Pedestals of an indoor simulator have open ends, which need closing. One of them holds mains equipment. People stand beside them, and shoes will knock against them. Heights are from the floor, widths from the pedestal's middle.

- The opening runs from the base frame's top at 75 mm to the top plate's underside at 513 mm.
- Two posts flank it, leaning inward by 21.5°. Each offers M4 threads at heights 104 and 486 mm, 282.7 and 132.2 mm from the middle. Their inserts stand 1 mm proud of the posts.
- The top plate's edge lies 4 mm further out than the posts, and so does the base frame's end face at the machine's outer ends. A flush front is wanted. Toward the cockpit the base frame runs on, and its cross tube reaches 14 mm beyond the posts.
- The neighbouring side covers' outer faces are 650.6 mm apart at height 75 and 305.5 mm at 513.
- No finger may reach in, and light should pass.
- It comes off for service.
- Six a year.

Shoes and light together point to polycarbonate, which takes a kick without splintering. A 3 mm sheet on the 1 mm insert heads comes out exactly flush with the top plate, and at the machine's outer ends with the base frame too. Toward the cockpit it stands above the cross tube, 10 mm behind that tube's face.

The outline is a plain trapezium, 650 mm wide at the bottom and 305 mm at the top, so it follows the lean of the posts and covers the edges of the side covers. It stops 0.5 mm short of the base frame and of the top plate, which lets it go on without rubbing and leaves no gap for a finger.

Four 5 mm holes take the M4 screws with 0.5 mm of play all round, for the scatter of threads set in a welded frame. The sheet stays flat and needs no bend, so a router cuts outline and holes in one clamping.

The model, in build123d:

```python
"""End cover."""

import math
from build123d import *

def cos(angle):
    return math.cos(math.radians(angle))


def tan(angle):
    return math.tan(math.radians(angle))


SIDES = (1, -1)
RIVET_HEAD = 1
WIDTH = 650
TUBE = 50
FLOOR_Z = 25
BASE_Z = FLOOR_Z + TUBE
TOP_Z = 513
LEAN = 21.5
COVER_T = 3
DECK_W = 305
POST_FOOT_X = WIDTH / 2 - COVER_T - RIVET_HEAD
END_SCREW_Z = (104, 486)
COVER_GAP = 0.5
COVER_HOLE = 5


def mirrored(half):
    """An outline that is symmetric about x = 0, from its right half."""
    return [*half, *[(-x, y) for x, y in reversed(half)]]


def post_x(z):
    """The middle of a pedestal's post at that height."""
    return POST_FOOT_X - TUBE / 2 / cos(LEAN) - (z - BASE_Z) * tan(LEAN)


END_SCREWS = [(side * post_x(z), z) for side in SIDES for z in END_SCREW_Z]


def end_cover_outline():
    with BuildSketch() as cover:
        Polygon(*mirrored([(WIDTH / 2, BASE_Z + COVER_GAP), (DECK_W / 2, TOP_Z - COVER_GAP)]), align=None)
        with Locations(*END_SCREWS):
            Circle(COVER_HOLE / 2, mode=Mode.SUBTRACT)
    return cover.sketch


with BuildPart() as cover:
    extrude(end_cover_outline(), amount=COVER_T)

result = cover.part
```
